The left wall of a chiller's cabinet covers the machines, lets warm air out and holds one edge of the removable front grille. Taking mm from the centre line (x), front face (y) and floor (z), the frame offers M4 threads on faces at x -186.6, at (y, z) of (160 and 490, 54), (86, 270 and 480) and (626, 270 and 480); their button heads are 2.2 high on 0.5 washers and must not stand out of the wall. The lid's skirt has its outer face at x -189.3 and starts at z 505, the fascia's edge climbs at 45° from y 9, z 463.7, and two grille magnets with M4 studs sit at x -175, z 100 and 430, with their backs at y 9. A 250 mm fan blows rearward from y 269, and its air leaves through both sides and the rear, where a 12 mm test finger must not enter; 2,000 a year.

Screw heads decide the surface of this panel. Head and washer are 2.2 + 0.5 = 2.7 mm high, so six dimples 2.7 mm deep sink them flush. The same dimples reach in to the frame and hold the rest of the panel clear of it.

It is 1.2 mm DC01, punched, formed, bent once and powder-coated. The bend makes a 23.5 mm return at the front, set back at y 9, with two tapped collars for the magnets' studs.

For the air there are 104 upright slots of 6 x 60 mm, all behind the fan. They open 36,600 mm², three quarters of the fan's 49,100 mm² disc, and the other side and the rear add to that. At 6 mm wide they keep the test finger out.

The top edge stands at z 515 and laps the lid's skirt by 10 mm. Its front part slopes at 45°, 0.7 mm clear of the fascia.

The model, in CadQuery:

```python
"""Left side."""

from math import sqrt
import cadquery as cq

HALF = 190.5
HEM = 38
DEPTH = 640
SKIN = 1.2
SHEET = 1.5
DIMPLE, DIMPLE_D, COLLAR = 2.7, 10, 1.3  # sunk seats of the side screws; tapped collars
WALL_Y = 72
SKIRT_Z = 54
BEVEL = 8
SIDE_TOP = 515
LIP_Y = 9
VENT, VENT_PITCH = (6, 60), (11, 68)
CLEAR = {3: 3.4, 4: 4.5, 5: 5.5, 6: 6.6}
CATCH_X, CATCH_Z = 175, (100, 430)
SLOPE_Z = 475
LIP_Z = 461
BASE_SEATS = [(y, SKIRT_Z) for y in (160, 490)]
WALL_SEATS, REAR_SEATS = ([(y, z) for z in (270, 480)] for y in (WALL_Y + 14, DEPTH - 14))

knee = SLOPE_Z - LIP_Y - BEVEL * sqrt(2) - 1  # the sloping edge follows the fascia's bevel
front, r = LIP_Y + 2 * SKIN, DIMPLE_D / 2
seats = BASE_SEATS + WALL_SEATS + REAR_SEATS


def cones(x):
    """Tapered seats, narrowing inward from x."""
    cone = cq.Solid.makeCone(r + DIMPLE, r, DIMPLE)
    return (
        cq.Workplane("YZ", origin=(x, 0, 0))
        .pushPoints(seats)
        .eachpoint(lambda loc: cone.moved(loc), True)
    )


def collars(d):
    """Cylinders through the front lip at the catches."""
    return (
        cq.Workplane("XZ", origin=(0, LIP_Y, 0))
        .pushPoints([(-CATCH_X, z) for z in CATCH_Z])
        .circle(d / 2)
        .extrude(-(SKIN + COLLAR))
    )


side = (
    cq.Workplane("YZ", origin=(-HALF, 0, 0))
    .polyline([(front, HEM), (DEPTH, HEM), (DEPTH, SIDE_TOP), (SIDE_TOP - knee, SIDE_TOP), (front, knee + front)])
    .close()
    .extrude(SKIN)
)

# front lip, bent with an inside radius of one sheet thickness
lip = (
    cq.Workplane("XY", origin=(0, 0, HEM))
    .moveTo(8 - CATCH_X, LIP_Y)
    .lineTo(2 * SKIN - HALF, LIP_Y)
    .tangentArcPoint((-HALF, front), relative=False)
    .lineTo(-HALF, 30)
    .lineTo(SKIN - HALF, 30)
    .lineTo(SKIN - HALF, front)
    .tangentArcPoint((2 * SKIN - HALF, LIP_Y + SKIN), relative=False)
    .lineTo(8 - CATCH_X, LIP_Y + SKIN)
    .close()
    .extrude(LIP_Z - 4 - HEM)
)
side = side.union(lip)

# sunk screw seats and their clearance holes
side = side.union(cones(SKIN - HALF)).cut(cones(-HALF))
side = side.cut(
    cq.Workplane("YZ", origin=(-HALF, 0, 0))
    .pushPoints(seats)
    .circle(CLEAR[4] / 2)
    .extrude(DIMPLE + SKIN)
)

# extruded and tapped holes
side = side.union(collars(4 + SKIN)).cut(collars(4))

vents = (
    cq.Workplane("YZ", origin=(-HALF, 440, 235))
    .rarray(*VENT_PITCH, 26, 4)
    .slot2D(VENT[1], VENT[0], 90)
    .extrude(SHEET)
)
result = side.cut(vents)
```
